The fixed core of a camera's pan joint holds two 4 × 8 × 2 bearings, centred at heights 10.8 and 15.0 from the foot's underside, the lower one sliding on a spring washer 0.4 high; 100,000 a year. From the pan axis, the base shell offers a downward face at 11.8 with a 30.6 bore above, M1.6 threads at (±13.3, 10.7) and (13.3, −10.7) and a 1.6 hole at (−13.3, −10.7), while a stator of 9.6 bore sits from 13.3 to 15.3 with coil ends 0.7 beyond. A circuit board's top at 6.8 needs M1.6 threads at (12.9, ±5.2), (−12.9, 5.2) and (±6.5, 14.5), a cover at 3.8 at (±9.6, ±11.2) and a sensor board at 9.6 at ±(5.9, −1.0), a turning 20° lug at radius 11.1 to 13.6, down to 13.4, must stop 150° each way from −y, and the camera is pushed with 10 N at height 54.7. The shell's inside is a bowed square 33.6 across at its downward face. The stator's lead comes down at (−1.2, 7) in a bush for a 2.2 hole, and a driver must reach three screws of the turning yoke's hub from below, their heads 3.2 across at radius 12.9. The circuit board also needs backing at (0, −13.8), against thermal pads that press it up.

Many posts at different heights and two precise seats suit one A380 die casting, machined only at seats and holes.

A plate 1.2 thick lies under the shell's face. A 30.4 pilot ring centres it and a peg sets its angle. Drafted posts hang down to both boards and the cover.

The central tube runs from 9.8 to 16.0. Its neck, 9.58 across, takes the stator, which rests on a shoulder at 13.3. The floor round it ends at 12.3, 0.3 clear of the coils. It is 18.0 across at its foot, which leaves 0.5 of metal between the lead's hole and its top edge. At 17.2 only 0.1 would be left, a sliver that can break off under the motor. The upper bearing is bonded in an 8.02 seat. The lower seat is 8.01 and 2.4 deep, so the ring can slide on its washer.

The push loads the upper bearing with 10 × 43.9 / 4.2 = 105 N. At the shoulder, 1.7 lower, the tube bends at about 3 MPa.

The stop is a 40° block at the rear, up to 14.6. With the 20° lug it leaves 180 − 20 − 10 = 150° each way. Upright, the sides of the block, the pilot's outer face and the ends of its notch would drag in the die, so they have 1° of draft. The block measures its 40° at half height, 13.2, near the lug's lower edge at 13.4, so the draft moves the stops by only 0.02°.

CAD program (build123d, mm):

```python
"""Pan carrier."""

import math
from build123d import *

PAN_TRAVEL = 150
DRAFT = 2  # on cored faces
SIDE_DRAFT = 1  # on the stop block and the pilot ring
STOCK = 0.3  # left on cast faces that are machined
LEAD = 0.3  # lead-in chamfer
EDGE = 0.15  # edge break
BOND = 0.02  # play of a bonded round seat
FIT = 0.01  # play of a bearing ring that slides
SLIP = 0.05  # play or draft of a short seat
SEAM = 0.1  # gap round an inset cover or a cast pilot
THREAD = 1.6
TAP_DRILL = 1.25
CLEARANCE = 1.8
TAP_RUN = 0.55  # thread past a screw's tip, and drilled hole past the thread
POST_D = 3.6  # screw bosses, at their tips
PEG_D = 1.5
PEG_HIGH = 1.2
BOARD = 0.8
BASE = (36.6, 36.6, 11, 60)  # width, depth, corner radius, radius of the bowed sides
SEAM_Z = 3.8
PILOT_D, LEDGE_Z = 30.6, 11.8  # the pan carrier's seat
CARRIER_SCREWS, CARRIER_PEG = [(13.3, 10.7), (-13.3, 10.7), (13.3, -10.7)], (-13.3, -10.7)
COVER_SCREWS = [(x * 9.6, y * 11.2) for x in (1, -1) for y in (1, -1)]
COVER_SEAT_Z = 2.6
MAIN_Z = 6.0
MAIN_SCREWS = [(12.9, 5.2), (-12.9, 5.2), (12.9, -5.2)]
USB_SCREWS = [(6.5, 14.5), (-6.5, 14.5)]
USB_POST_D = 3.2
BACKING_POST = (0, -13.8)
PAN_BEARING = (4, 8, 2)
BEARING_SPAN = 4.2  # between the ball rows of a joint
RACE = 0.45
PAN_MOTOR = (9.6, 17.2, 2.0, 20)
WASHER_HIGH = 0.4
HALL_LIFT = 0.2
HALL_SCREW_R = 6
HALL_SCREW_ANGLE = 10
CARRIER_Z, CARRIER_PLAY, PILOT_HIGH, PILOT_WALL = 10.6, 1.65, 1.0, 1.2
ACCESS_D, ACCESS_ANGLE, ACCESS_NOTCH = 3.5, 202, 20  # a driver reaches each hub screw here as the yoke is turned
PAN_TUBE_TOP, PAN_STACK_Z, PAN_SHOULDER_D = 16.0, 13.3, 10.4
STAGE_D, STAGE_Z, LEADS_HOLE, LEADS_AT = 18.0, 12.3, 2.2, (-1.2, 7)  # the stage leaves 0.5 of metal outside the lead's hole
STOP_R, STOP_Z, STOP_HALF = (11.8, 14.4), 14.6, 10  # the stop block, and half the angle of a stop lug
HUB_SCREW_R = 12.9
TUBE_LONG = BEARING_SPAN + PAN_BEARING[2]
PAN_TUBE = (PAN_TUBE_TOP - TUBE_LONG, PAN_TUBE_TOP)
PAN_HALL_Z = PAN_TUBE[0] - HALL_LIFT
UPWARD = (Align.CENTER, Align.CENTER, Align.MIN)
DOWNWARD = (Align.CENTER, Align.CENTER, Align.MAX)


def polar(radius, angle):
    return radius * math.cos(math.radians(angle)), radius * math.sin(math.radians(angle))


def lean(depth, angle=DRAFT):
    return depth * math.tan(math.radians(angle))


def cushion_arcs(size, inset=0):
    """A rounded rectangle with bowed sides as eight tangent arcs, anticlockwise: start, end and centre of each."""
    width, height, corner, bow = size[0] - 2 * inset, size[1] - 2 * inset, size[2] - inset, size[3] - inset
    side, top = Vector(width / 2 - bow, 0), Vector(0, height / 2 - bow)
    span = top - side
    centre = (side + top) / 2 + Vector(-span.Y, span.X).normalized() * math.sqrt((bow - corner) ** 2 - span.length**2 / 4)
    a, b = (centre + (centre - hub).normalized() * corner for hub in (side, top))
    flip = lambda p, x, y: (p.X * x, p.Y * y)
    points = [flip(a, 1, -1), flip(a, 1, 1), flip(b, 1, 1), flip(b, -1, 1), flip(a, -1, 1), flip(a, -1, -1), flip(b, -1, -1), flip(b, 1, -1)]
    centres = [flip(side, 1, 1), flip(centre, 1, 1), flip(top, 1, 1), flip(centre, -1, 1), flip(side, -1, 1), flip(centre, -1, -1), flip(top, 1, -1), flip(centre, 1, -1)]
    return list(zip(points, points[1:] + points[:1], centres))


def cushion(size, inset=0):
    with BuildSketch() as outline:
        with BuildLine():
            for start, end, centre in cushion_arcs(size, inset):
                RadiusArc(start, end, -math.dist(start, centre))
        make_face()
    return outline.sketch


def base_level(inset, z):
    return Plane.XY.offset(z) * cushion(BASE, inset)


def section(points, plane=Plane.XZ):
    """A closed half section, to revolve."""
    with BuildSketch() as half:
        with BuildLine():
            Polyline(*points, close=True)
        make_face()
    return plane * half.sketch


def sector(inner, outer, middle, half):
    """Part of a ring, half degrees to each side of the middle."""
    with BuildSketch() as part:
        with BuildLine():
            CenterArc((0, 0), outer, middle - half, 2 * half)
            CenterArc((0, 0), inner, middle - half, 2 * half)
            for end in (middle - half, middle + half):
                Line(polar(inner, end), polar(outer, end))
        make_face()
    return part.sketch


def drafted_sector(inner, outer, middle, half, low, high, angle=SIDE_DRAFT):
    """Foot and top of a sector that narrows upward, to loft; it has its size at half height."""
    more = lean((high - low) / 2, angle)
    return [Plane.XY.offset(z) * sector(inner - grow, outer + grow, middle, half + math.degrees(grow / inner)) for z, grow in ((low, more), (high, -more))]


def thread_depths(engaged):
    """How deep a blind hole is tapped and drilled for a screw that goes in this far."""
    return engaged + TAP_RUN, engaged + 2 * TAP_RUN


def blind_thread(engaged):
    """A tapped hole that goes down from each current location."""
    tapped, drilled = thread_depths(engaged)
    Cylinder(THREAD / 2, tapped, align=DOWNWARD, mode=Mode.SUBTRACT)
    Cylinder(TAP_DRILL / 2, drilled, align=DOWNWARD, mode=Mode.SUBTRACT)


def post(high, tip=POST_D):
    """A drafted boss that rises from each current location."""
    Cone(tip / 2 + lean(high, 1.5), tip / 2, high, align=UPWARD)


def under(z):
    """A face that looks down, with x and y as seen from above."""
    return lambda points: [Location((x, y, z), (180, 0, 0)) for x, y in points]


HALL_SCREWS = [polar(HALL_SCREW_R, HALL_SCREW_ANGLE + turn) for turn in (0, 180)]
PAN_HALL_SCREWS = [(x, -y) for x, y in HALL_SCREWS]  # that board hangs face down
SHORT = 2.5
MIDDLE = 3
LONG = 4
COVER_ENGAGED = LONG - (SEAM_Z - COVER_SEAT_Z)
MAIN_ENGAGED, USB_ENGAGED = MIDDLE - BOARD, SHORT - BOARD


def bearing_seats(bearing):
    """Radius and depth of each corner in a bearing tube: the bonded bearing's seat, a shoulder, and the seat in which the other slides on its wave washer."""
    _, outside, width = bearing
    bonded, sliding, shoulder, step = (outside + BOND) / 2, (outside + FIT) / 2, outside / 2 - RACE, BEARING_SPAN - WASHER_HIGH
    return [(bonded + EDGE, 0), (bonded, EDGE), (bonded, width), (shoulder, width), (shoulder, step), (sliding, step), (sliding, TUBE_LONG - EDGE), (sliding + EDGE, TUBE_LONG)]


machined = True

stock = 0 if machined else STOCK
tube, lip = (PAN_MOTOR[0] - BOND) / 2, PAN_BEARING[1] / 2 - RACE
pilot = PILOT_D / 2 - SEAM
low, high = PAN_TUBE
with BuildPart() as carrier:
    loft([base_level(CARRIER_PLAY, CARRIER_Z), base_level(CARRIER_PLAY + lean(LEDGE_Z - CARRIER_Z), LEDGE_Z)], ruled=True)
    revolve(section([(pilot - PILOT_WALL, LEDGE_Z), (pilot, LEDGE_Z), (pilot - lean(PILOT_HIGH - LEAD, SIDE_DRAFT), LEDGE_Z + PILOT_HIGH - LEAD), (pilot - LEAD, LEDGE_Z + PILOT_HIGH),
                     (pilot - PILOT_WALL + EDGE, LEDGE_Z + PILOT_HIGH)]), Axis.Z)
    loft(drafted_sector(pilot - PILOT_WALL - LEAD, pilot + LEAD, ACCESS_ANGLE, ACCESS_NOTCH / 2, LEDGE_Z, LEDGE_Z + PILOT_HIGH, -SIDE_DRAFT),
         ruled=True, mode=Mode.SUBTRACT)  # the driver's notch widens upward
    with Locations((*polar(HUB_SCREW_R, ACCESS_ANGLE), CARRIER_Z)):
        Cone(ACCESS_D / 2, ACCESS_D / 2 + SLIP, LEDGE_Z - CARRIER_Z, align=UPWARD, mode=Mode.SUBTRACT)
    if machined:
        neck = [(PAN_SHOULDER_D / 2, PAN_STACK_Z), (tube, PAN_STACK_Z), (tube, high - EDGE), (tube - EDGE, high)]
    else:
        neck = [(tube + stock, high)]
    revolve(section([(0, low), (PAN_SHOULDER_D / 2 - EDGE, low), (PAN_SHOULDER_D / 2, CARRIER_Z), (STAGE_D / 2, LEDGE_Z), (STAGE_D / 2 - LEAD, STAGE_Z),
                     (PAN_SHOULDER_D / 2 + SLIP, STAGE_Z), *neck, (0, high)]), Axis.Z)  # stage and bearing tube
    loft(drafted_sector(*STOP_R, 90, 180 - PAN_TRAVEL - STOP_HALF, LEDGE_Z, STOP_Z), ruled=True)  # pan stop
    with Locations((*CARRIER_PEG, LEDGE_Z)):
        post(PEG_HIGH, PEG_D - SEAM)
    with Locations(*under(CARRIER_Z)(COVER_SCREWS)):
        post(CARRIER_Z - SEAM_Z)
    with Locations(*under(CARRIER_Z)(MAIN_SCREWS)):
        post(CARRIER_Z - MAIN_Z - BOARD)
    with Locations(*under(CARRIER_Z)(USB_SCREWS)):
        post(CARRIER_Z - MAIN_Z - BOARD, USB_POST_D)
    with Locations(*under(CARRIER_Z)([BACKING_POST])):  # it backs the board against the thermal pads
        post(CARRIER_Z - MAIN_Z - BOARD, PEG_D)
    with Locations(*under(CARRIER_Z)(PAN_HALL_SCREWS)):
        post(CARRIER_Z - PAN_HALL_Z)
    if machined:
        revolve(section([(0, high), *[(radius, high - deep) for radius, deep in bearing_seats(PAN_BEARING)], (0, low)]), Axis.Z, mode=Mode.SUBTRACT)
        with Locations(*under(SEAM_Z)(COVER_SCREWS)):
            blind_thread(COVER_ENGAGED)
        with Locations(*under(MAIN_Z + BOARD)(MAIN_SCREWS)):
            blind_thread(MAIN_ENGAGED)
        with Locations(*under(MAIN_Z + BOARD)(USB_SCREWS)):
            blind_thread(USB_ENGAGED)
        with Locations(*under(PAN_HALL_Z)(PAN_HALL_SCREWS)):
            Hole(THREAD / 2, STAGE_Z - PAN_HALL_Z)
        with Locations(*under(CARRIER_Z)(CARRIER_SCREWS)):
            Hole(CLEARANCE / 2, LEDGE_Z - CARRIER_Z)
        with Locations(*under(CARRIER_Z)([LEADS_AT])):  # the stator's lead passes with its plug
            Hole(LEADS_HOLE / 2, STAGE_Z - CARRIER_Z)
    else:
        with Locations((0, 0, low)):
            Cone(lip - stock, lip - stock + lean(high - low, 4), high - low, align=UPWARD, mode=Mode.SUBTRACT)

result = carrier.part
```
